This is the cutting end of a bone mill for joint replacement.

- A cylinder of 5 mm diameter, at 80,000 rpm, clockwise as seen from the shank.
- It cuts along its side over at least 11 mm, and it must also plunge straight in.
- Side cutting force is about 4 N sustained, with knocks of 25 N at the tip. Torque reaches 20 mN m.
- It joins a hardened steel shank whose end is a spigot 2.2 mm across and 3 mm long, on the same axis. The joint is permanent.
- Suction draws chips and saline away from behind the head, so chips have to travel rearward.
- It is drawn back into a guard with an 8.9 mm mouth while spinning.
- 600 a year for new tools.

Two large flutes suit wet bone chips better than many small ones, so the head has two, cut with a 3 mm tool right through to the rear, where the suction is. They are straight but skewed to the axis.

The flute's floor rises from 0.7 mm off the axis at the tip to 1.7 mm at the rear. That gives room at the end teeth, yet leaves about 0.35 mm of metal over the inner end of the shank's socket. The socket is 2.25 mm across and 3 mm deep, a brazing gap round the spigot.

Bevels and flats cut the body back behind each edge, so only a land of 0.15 to 0.35 mm has the full diameter and rubs little. For plunging, two end teeth are gashed to the centre and relieved by 10 degrees.

Stainless 420 is milled soft, brazed and hardened in one furnace run, then ground to 5 mm on its shank. The head is 13 mm long.

The part in OpenSCAD (millimetres):

```openscad
// Burr head.

$fn = 96;

EDGE = 0.3;  // lead-in chamfer
HEAD_OUTSIDE = [13, 5];  // length, diameter
HEAD_SOCKET = [3, 2.25];  // depth, diameter

// two end teeth cut to the centre, so that the burr can plunge
GASH_LENGTH = 2.5;
GASH_FLOOR = 0.1;
GASH_CORNER = 1.5;
END_RELIEF = 10;

FLUTE_TOOL = 3;
FLUTE_FROM = [-2, 1.1, 0.55];
FLUTE_TO = [15, -0.05, 1.85];

// 45 degree bevels and a flat leave only a narrow land on each cutting edge, over the head's whole length
BEVEL_FOOT = 1;
HEEL_Y = 1.7;
BEVELS = [
    [[-2, -2.15], [15, -2.5]],  // edge
    [[15, 2], [-2, 2]]          // heel
];

length = HEAD_OUTSIDE[0];
d = HEAD_OUTSIDE[1];
run = FLUTE_TO - FLUTE_FROM;
eps = 0.01;

module blank() {
    rotate([0, 90, 0]) {
        cylinder(h = length - EDGE, d = d);
        translate([0, 0, length - EDGE - eps])
            cylinder(h = eps, d = d);
        translate([0, 0, length - EDGE])
            cylinder(h = EDGE, r1 = d / 2, r2 = d / 2 - EDGE);
    }
}

// The flats along the sides; the end falls away behind each end tooth
module plan() {
    back = HEEL_Y * tan(END_RELIEF);
    translate([0, 0, -d])
        linear_extrude(2 * d)
            polygon([
                [0, 0],
                [back, -HEEL_Y],
                [length + 1, -HEEL_Y],
                [length + 1, HEEL_Y],
                [back, HEEL_Y]
            ]);
}

module socket() {
    translate([length - HEAD_SOCKET[0], 0, 0])
        rotate([0, 90, 0])
            cylinder(h = HEAD_SOCKET[0] + eps, d = HEAD_SOCKET[1]);
}

module flute() {
    translate(FLUTE_FROM + [0, 0, FLUTE_TOOL / 2])
        rotate([0, acos(run[2] / norm(run)), atan2(run[1], run[0])])
            linear_extrude(norm(run))
                hull() {
                    circle(d = FLUTE_TOOL);
                    translate([-d, 0]) circle(d = FLUTE_TOOL);
                }
}

module bevel() {
    for (line = BEVELS)
        hull()
            for (p = line)
                translate([p[0], p[1], BEVEL_FOOT + 0.01])
                    cylinder(h = d / 2 - 0.01, r1 = 0.01, r2 = d / 2);
}

// Room for the chips in front of an end tooth
module gash() {
    translate([-2 * GASH_LENGTH, 0, GASH_FLOOR])
        linear_extrude(d)
            offset(r = GASH_CORNER)
                offset(delta = -GASH_CORNER)
                    square(3 * GASH_LENGTH);
}

difference() {
    intersection() {
        blank();
        plan();
    }
    socket();
    for (turn = [0, 180])
        rotate([turn, 0, 0]) {
            flute();
            bevel();
            gash();
        }
}
```
